On the outside of a robot's elbow, an 18 mm cable trunk leaves the lower arm on the joint's axis and climbs to a passage in the elbow housing. This part is the floor of that cable duct. It carries the duct's cover and a clamp for the trunk, and closes the joint against splashes.

Positions are (x, z) from the joint's axis, in mm. The housing offers a flat pad with M8 threads at (−97, 158), (−105, 190), (−112, 265) and (−89, 266), and 6 mm dowels at (−84, 180) and (−114, 247). A 32 mm passage opens in the pad at (−94, 222). The arm's hub turns 4 mm behind the pad's plane. It has a 156 mm cable mouth, and an axial lip seal that rubs on your part at 174 to 176 mm diameter, at up to 180°/s. The cover's outline will follow yours. 400 a year, IP54.

Everything lies in one plane, so a flat plate does the job. It is laser-cut from 6.35 mm S235, then drilled and tapped in a jig. That thickness holds M6 threads for the cover and the clamp without nuts behind, where the hub turns.

The lower end is 230 mm wide, to cover the seal with a margin for the cover's screws. From there the outline narrows toward the pad. The mouth is 156 mm, like the arm's. The lip runs 9 mm outside its edge, and the nearest thread is 5 mm further out, so the lip's track is unbroken.

Four 9 mm holes take the mounting screws, but their play would let the mouth wander. Two 6.2 mm holes on the dowels centre it to about 1 mm and still allow for error in the dowels' spacing. A 38 mm hole over the passage leaves room for a grommet with a 30 mm bore, which keeps the trunk off the cut edge.

CAD program (FreeCAD, mm):

```python
"""Elbow plate. It is drawn lying flat: x and z from the joint's axis are x and y here, z = 0 is the pad's plane, and z points toward the cover."""

import math
import FreeCAD as App
import Part
from FreeCAD import Vector

PRINT = 30  # a core runs so far out of its casting
CLEAR = {3: 3.4, 4: 4.5, 5: 5.5, 6: 6.6, 8: 9, 10: 11, 12: 13.5, 16: 17.5, 20: 22}
DUCT_PLATE_T = 6.35
ELBOW_COVER = [(-116, -118, 110), (114, -118, 110), (114, 40, 110), (8, 165, 200), (-56, 286, 36), (-142, 278, 28), (-96, 96, 70), (-116, 42, 90)]
CASE_FAR = 52
BRIDGE_FACE = -174
ELBOW_MOUTH = 156
CLIP_D = 18
ELBOW_CLIP = (-42, 128, 25)
ELBOW_PASSAGE = [(-94, BRIDGE_FACE - PRINT, 212), (-94, BRIDGE_FACE, 222), (-100, -110, 270), (-99, -48, 304), (-76, 2, 310), (-64, CASE_FAR - 12, 306)]


def outline(corners):
    """A polygon whose corners (x, y, radius) are rounded."""
    arcs = []
    for k, (x, y, radius) in enumerate(corners):
        corner = Vector(x, y, 0)
        before = (Vector(*corners[k - 1][:2], 0) - corner).normalize()
        after = (Vector(*corners[(k + 1) % len(corners)][:2], 0) - corner).normalize()
        half = before.getAngle(after) / 2
        reach = radius / math.tan(half)
        middle = corner + (before + after).normalize() * (radius / math.sin(half) - radius)
        arcs.append((corner + before * reach, middle, corner + after * reach))
    edges = []
    for k, (start, middle, end) in enumerate(arcs):
        edges.append(Part.Arc(start, middle, end).toShape())
        edges.append(Part.LineSegment(end, arcs[(k + 1) % len(arcs)][0]).toShape())
    return Part.Face(Part.Wire(edges))


def disc(d, x=0, y=0):
    """A cutter that goes right through the plate."""
    return Part.makeCylinder(d / 2, DUCT_PLATE_T + 2, Vector(x, y, -1))


def clip_screw_x(d):
    return d / 2 + 8


def clip_on_plate(clip):
    return App.Placement(Vector(*clip[:2], DUCT_PLATE_T), App.Rotation(Vector(0, 0, 1), clip[2]))


DUCT_DOWEL_HOLE = 6.2  # its play takes up the error in the dowels' spacing
inlet = (38, ELBOW_PASSAGE[1][0], ELBOW_PASSAGE[1][2] - 1)
mounts = [(-97, 158), (-105, 190), (-112, 265), (-89, 266)]
dowels = [(-84, 180), (-114, 247)]
screws = [(-99, 8), (-60, -82), (54, -82), (96, -4), (26, 117), (-82, 86), (-44, 229)]
clip = clip_on_plate(ELBOW_CLIP).multVec(Vector(clip_screw_x(CLIP_D), 0, 0))

holes = [disc(ELBOW_MOUTH), disc(*inlet)]
holes += [disc(CLEAR[8], *spot) for spot in mounts]
holes += [disc(6, *spot) for spot in [*screws, (clip.x, clip.y)]]  # cover and clip screws, M6
holes += [disc(DUCT_DOWEL_HOLE, *spot) for spot in dowels]

plate = outline(ELBOW_COVER).extrude(Vector(0, 0, DUCT_PLATE_T))
result = plate.cut(holes)
Part.show(result)
```
